A worm gearmotor hangs on a driven shaft by its hollow output and needs something to stop it turning. It gives 61 N m, and 92 N m at peak, in both directions. Its mounting face has four M8 threaded holes on an 85 mm circle, at 45° to the level, around a 25 mm shaft.

Put the origin where the shaft's axis meets that face. An upright steel plate stands square to the face, its near side 80 mm ahead of the axis. It has two bolt holes 68 mm below the axis, 30 and 54 mm inboard of the face. The carriage's side web lies 74 mm inboard. Under it runs the lower tube, its outer side 39 mm inboard, its top 42 mm below the axis and its front end 20 mm behind the plate. The drive must come off sideways in one piece. Twenty a year are needed.

The two fixing planes meet at a right angle, so one folded piece of 4.76 mm S235 joins them without a weld. Its web lies on the reducer and its flange on the upright plate.

At peak the reaction at the flange is 92 / 0.080 = 1,150 N, up or down. The flange is 44 mm high and takes that edgewise: with the bolts 42 mm out on average, 1,150 × 42 / (4.76 × 44² / 6) = 31 MPa. It is 66 mm long, which covers the far bolt and clears the side web by 8 mm. Flange, lock nut and bolt end take 16 of the 20 mm ahead of the lower tube.

The web is cut 110 mm across, wide enough for the bolt circle, with a 50 mm hole that the shaft passes freely. All the screw holes are 9 mm for M8, cut by the laser. With the side cover off and the two flange bolts out, bracket and motor slide off the shaft together.

The part in build123d (millimetres):

```python
"""Right torque bracket. Its web lies on the gearmotor's face at x = 0, the output on the origin."""

import math
from types import SimpleNamespace as Sizes
from build123d import *

Z = Vector(0, 0, 1)
T2 = 1.9
T3 = 3.04
T5 = 4.76
T6 = 6.35
BEND_R = {T2: 2, T3: 3.5, T5: 6, T6: 10}
CLEAR = {5: 5.5, 6: 6.6, 8: 9, 10: 11, 12: 13.5, 14: 15.5, 16: 17.5}
WORM_50 = Sizes(half=60, base=60, top=84, wide=92, pad=104, circle=85, screws=4, bore=25, key=8, offset=50, neck=120, d=154, start=98, end=292, box=None)
NOSE_Y = -1885
NOSE_IN = NOSE_Y + T5
DRIVE_Y = -1800
TORQUE_DROP, TORQUE_SCREWS, TORQUE_FLANGE = 68, (30, 54), (66, 44)


def holes(d, points):
    with Locations(*points):
        Circle(d / 2, mode=Mode.SUBTRACT)


def circle_of(d, count=4, start=45, u=0, v=0):
    turns = [math.radians(start + 360 * k / count) for k in range(count)]
    return [(u + d / 2 * math.cos(a), v + d / 2 * math.sin(a)) for a in turns]


def contour(*corners):
    """A face through corners (u, v) or (u, v, radius)."""
    with BuildSketch(mode=Mode.PRIVATE) as face:
        Polygon(*[c[:2] for c in corners], align=None)
        for u, v, r in (c for c in corners if len(c) == 3):
            fillet(face.vertices().sort_by_distance((u, v, 0))[0], r)
    return face.sketch


def folded(t, *points):
    """The section of a folded sheet: points run along one face, with the metal on their left."""
    line = [Vector(*p) for p in points]
    ways = [(b - a).normalized() for a, b in zip(line, line[1:])]
    near, far = [], []
    for p, a, b in zip(line, [ways[0], *ways], [*ways, ways[-1]]):
        q = p + Z.cross(a + b) * (t / (1 + a.dot(b)))
        turn = a.cross(b).Z
        near.append((p.X, p.Y, BEND_R[t] + t * (turn > 0)) if abs(turn) > 1e-6 else (p.X, p.Y))
        far.append((q.X, q.Y, BEND_R[t] + t * (turn < 0)) if abs(turn) > 1e-6 else (q.X, q.Y))
    return contour(*near, *far[::-1])


def drill(plane, d, points, depth):
    """Holes in the open part, reaching depth to both sides of the plane."""
    with Locations(*[plane.location * Pos(*p) for p in points]):
        Cylinder(d / 2, 2 * depth, mode=Mode.SUBTRACT)


wall, half, r = NOSE_IN - DRIVE_Y, TORQUE_FLANGE[1] / 2, WORM_50.pad / 2 + 3
with BuildPart() as bracket:
    with BuildSketch(Plane.XY.offset(-TORQUE_DROP)):
        add(folded(T5, (-TORQUE_FLANGE[0], wall), (0, wall), (0, wall + 20)))
    extrude(amount=half, both=True)
    with BuildSketch(Plane.YZ):
        add(contour((wall + 20, -TORQUE_DROP - half), (wall + 34, 2 - TORQUE_DROP, 10), (-15, -r, 20), (r, -r, 30), (r, r, 30), (-r, r, 30),
                    (wall + 20, half - TORQUE_DROP)))
        holes(50, [(0, 0)])
        holes(CLEAR[8], circle_of(WORM_50.circle))
    extrude(amount=-T5)
    drill(Plane.XZ.offset(-wall), CLEAR[8], [(-x, -TORQUE_DROP) for x in TORQUE_SCREWS], T5)

result = bracket.part
```
